A tracked mower's hull stands on a beam along each track. This part joins the rear of one beam to the hull.

- Datum: the middle of the beam's flat, level top. The beam is 38 mm wide, and its corners are rounded to 4.5 mm, which leaves a flat of 29 mm.
- The hull offers a vertical steel plate whose face is 112 mm inboard. At this station it is a tongue 50 mm wide that starts 145 mm above the datum and widens into the plate above 180 mm.
- Track wheels of 180 mm turn beside it, centred at the datum's height. Their rims come to 86 mm ahead of the tongue's centre line and 34 mm behind it.
- Worst load, brought in by the beam: 2,320 N upward at the datum, together with 1,390 N sideways, either way, 125 mm below it.
- Beam and plate are weldable mild steel. Wet grass, mud and stones.
- 300 a year.

The foot sits on the beam and the head is 112 mm further in, so a straight strut leaning 30 degrees is the shortest simple answer. I take 38.1 mm square S235 tube with a 3 mm wall, which welds to both neighbours. It needs two saw cuts, the foot level and the head upright, and one pass of the mill for a step in the foot. The foot's axis is 3 mm inboard of the datum, so they are 109 mm apart across and 189 mm in height.

If the head is held and both loads act together, the moment there is 2,320 × 112 + 1,390 × 314 = 696 N m. The tube's modulus is about 4,300 mm³, so it sees 162 MPa, about two thirds of the yield.

The slanted cut makes the head 76 mm tall and 38 mm wide. That leaves about 6 mm of the 50 mm tongue on either side for a weld all round. The tube passes the nearer wheel with 15 mm to spare.

The foot is wider than the beam. A plain level cut is 38.1 / cos 30° = 44 mm across, so it hangs 6 mm over the beam's inboard side, and the tube's wall there misses the beam by 2.5 mm. So the foot has a step: on that side it reaches 5 mm further down, past the beam's rounded corner, and a 3 mm fillet under its end joins it to the beam's flat side. A gap of 0.5 mm at that side lets the post in between beam and plate. Where the step crosses the rounded corner, it leaves about 2 mm, which the weld must fill. The foot's outboard wall lies over the beam's other rounded corner, where the gap opens outward to nearly 4 mm; the post's weld must fill that groove too.

The model, in OpenSCAD, without the welds:

```openscad
// Rear post, drawn along its own axis, z, with y outboard. The origin is the middle of the foot,
// 3 mm inboard of the datum; a turn of +30 degrees about x sets the foot level and the head upright.

$fn = 96;

TUBE = 38.1;
TUBE_WALL = 3;
TUBE_R = 4.5;
DRIVE_Y = 413;
REAR_POST = [TUBE, 30, 522, DRIVE_Y];
TRACK_Y = 525;  // the middle of the beam, which is as wide as the tube
FOOT_STEP = [5, 0.5];  // how far the foot reaches down the beam's inboard side, and its gap there

module rounded_rectangle(w, h, r) {
    offset(r = r) square([w - 2 * r, h - 2 * r], center = true);
}

// Rectangular tube along z, centred on it.
module tube(w, h, length, wall = TUBE_WALL, r = TUBE_R) {
    linear_extrude(length, center = true)
        difference() {
            rounded_rectangle(w, h, r);
            rounded_rectangle(w - 2 * wall, h - 2 * wall, r - wall);
        }
}

function post_length(post) = (post[2] - post[3]) / sin(post[1]);

module rear_post(post) {
    depth = post[0];
    lean = post[1];
    length = post_length(post);

    difference() {
        translate([0, 0, length / 2]) tube(TUBE, depth, 2 * length);

        rotate([-lean, 0, 0]) {
            // the end of the foot
            translate([-TUBE, -length, -FOOT_STEP[0] - length])
                cube([2 * TUBE, 2 * length, length]);
            // room for the beam
            translate([-TUBE, TRACK_Y - post[2] - TUBE / 2 - FOOT_STEP[1], -2 * FOOT_STEP[0]])
                cube([2 * TUBE, 2 * TUBE, 2 * FOOT_STEP[0]]);
        }

        // the head
        translate([0, 0, length])
            rotate([-lean, 0, 0])
                translate([-TUBE, -length, -length])
                    cube([2 * TUBE, length, 2 * length]);
    }
}

rear_post(REAR_POST);
```
